Four of these go on every toy truck, 240,000 a year. Each is pushed onto a hard plastic rim by hand, without glue, and must not come off in play.

Depths are measured inward from the rim's outer face, in mm:

- Rim: flange 21.6 diameter, to depth 1.9. Behind it the seat is 18.5 diameter, up to a barb of 19.6 diameter at depth 7.0; behind 8.6 only a hub 13.1 across goes on, to 13.95.
- The axle is 16.0 above the floor.
- The wheel arch leaves 16.8 round the axle, and the well is 14.2 deep.
- Load: up to 55 N on one wheel, on hard floors indoors.
- It should look like a truck's tyre.

With no glue, the tyre has to snap on, and that settles the material. Four claws close to 18.7 mm in front of the 19.6 mm barb, so each bends 0.45 mm at its end, over a free length of 3.8 mm. They are 1.2 mm thick at the root and at least 0.9 mm beyond; reckoned at 1.2 mm throughout, that is about 6 % strain: PP takes it, while ABS would be past its yield.

The claws must not strain more than that on the way, either. If they closed to 18.8 mm by depth 5.6, only 2.6 mm from the web, the barb would bend them 0.42 mm there: about 11 % strain, past PP's yield of about 10 %, so they might stay bent open and hold badly. So the bore between the claws stays 19.9 mm wide down to depth 4.2, and slopes in to 18.7 mm only from there to their ends. At depth 5.6 the barb then bends them 0.18 mm, about 5 % strain, and it stays under 6 % all the way.

The claws stand on a thin web behind the rim's flange, 3.8 mm wide each, with gaps between them so that they bend separately. They end 0.2 mm ahead of the barb.

The outside is 32 mm across and 12.2 mm wide, which leaves 0.8 mm to the arch. Its inner side is hollow, so the ring stays thin enough to mould evenly. Twelve notches cross the shoulders and the tread for the look. The mould opens straight along the axle.

The model, in FreeCAD:

```python
"""Tyre. The axle is Z, with z = 0 at the rim's outer face; depths run toward -z."""

import math
import FreeCAD as App
import Part
from FreeCAD import Vector

DRAFT = 1.0  # degrees
SLIP = 0.1  # round a piece that is laid in
RUN = 0.2  # between the claws' ends and the rim's barb
TYRE_R = 16.0
RIM_R = 10.8
RIM_SEAT_R = 9.25
RIM_FLANGE = 1.9
RIM_BARB_R = 9.8
RIM_BARB_Z = -7.0
TYRE_W, TYRE_PARTING, TYRE_BORE_R, TYRE_SEAT = 12.4, -10.4, RIM_BARB_R + 0.15, -RIM_FLANGE - SLIP
TYRE_SECTION = [(RIM_R + SLIP, -0.2, 0.3), (14.5, -0.2, 1.6), (TYRE_R - 0.14, -1.8, 1.6), (TYRE_R, TYRE_PARTING), (TYRE_R - 0.2, -11.5, 1.2), (15.1, -TYRE_W),
                (14.1, -TYRE_W), (13.9, -2.6, 0.8), (12.2, -2.6), (11.6, -3.0), (TYRE_BORE_R, -3.0), (TYRE_BORE_R, TYRE_SEAT), (RIM_R + SLIP, TYRE_SEAT)]
TYRE_CLAWS, CLAW_HALF, CLAW_END = 4, 1.9, RIM_BARB_Z + RUN  # they snap over the rim's barb
# The claws clear the barb near the web, and close in only from depth 4.2, so that it doesn't overstrain their roots
CLAW = [(TYRE_BORE_R, -3.0), (TYRE_BORE_R - 0.02, -4.2), (RIM_SEAT_R + SLIP, CLAW_END), (10.35, CLAW_END), (11.2, -2.6), (10.4, -2.6)]
TREADS, TREAD_W = 12, 1.3
TREAD_START = 5  # degrees
TREAD_OUTER = [(13.0, 1), (13.1, -0.9), (14.3, -1.0), (15.2, -2.1), (15.3, -3.6), (17, -3.7), (17, 1)]
TREAD_CROWN = [(15.6, -3), (15.75, TYRE_PARTING - 1), (17, TYRE_PARTING - 1), (17, -3)]
TREAD_INNER = [(17, TYRE_PARTING - 0.2), (15.4, TYRE_PARTING - 0.3), (15.0, -13), (17, -13)]
ORIGIN, AXLE = Vector(0, 0, 0), Vector(0, 0, 1)


def outline(corners):
    """The face inside the corners, on the XZ plane, its corners rounded."""
    points = [Vector(c[0], 0, c[1]) for c in corners]
    runs = []
    for k, corner in enumerate(corners):
        tip = points[k]
        if len(corner) < 3:
            runs.append([tip])
            continue
        come = (tip - points[k - 1]).normalize()
        go = (points[(k + 1) % len(points)] - tip).normalize()
        radius, turn = corner[2], come.getAngle(go)
        inward = (go - come).normalize()
        reach, sag = radius * math.tan(turn / 2), radius * (1 / math.cos(turn / 2) - 1)
        runs.append([tip - come * reach, tip + inward * sag, tip + go * reach])
    edges = []
    for before, run in zip(runs[-1:] + runs[:-1], runs):
        edges.append(Part.LineSegment(before[-1], run[0]).toShape())
        if len(run) > 1:
            edges.append(Part.Arc(*run).toShape())
    return Part.Face(Part.Wire(edges))


def polar(shape, count, start=0):
    """Copies of the shape, evenly spaced round the axle."""
    return [shape.rotated(ORIGIN, AXLE, start + 360 / count * k) for k in range(count)]


# The revolution starts in the middle of a tread notch, so that its seam doesn't split the blocks
tyre = outline(TYRE_SECTION).rotated(ORIGIN, AXLE, TREAD_START).revolve(ORIGIN, AXLE, 360)

notches = [outline(run).translated(Vector(0, -TREAD_W / 2, 0)).extrude(Vector(0, TREAD_W, 0))
           for run in (TREAD_OUTER, TREAD_CROWN, TREAD_INNER)]
notch = notches[0].multiFuse(notches[1:]).removeSplitter()
tyre = tyre.cut(polar(notch, TREADS, TREAD_START))

# The claws' sides narrow toward their ends
end_half = CLAW_HALF - 5 * math.tan(math.radians(DRAFT))
sides = Part.makePolygon([Vector(8, -CLAW_HALF, -2), Vector(8, CLAW_HALF, -2), Vector(8, end_half, -7),
                          Vector(8, -end_half, -7), Vector(8, -CLAW_HALF, -2)])
block = Part.Face(sides).extrude(Vector(4, 0, 0))
claw = outline(CLAW).rotated(ORIGIN, AXLE, -20).revolve(ORIGIN, AXLE, 40).common(block)
tyre = tyre.multiFuse(polar(claw, TYRE_CLAWS)).removeSplitter()

result = tyre
Part.show(result)
```
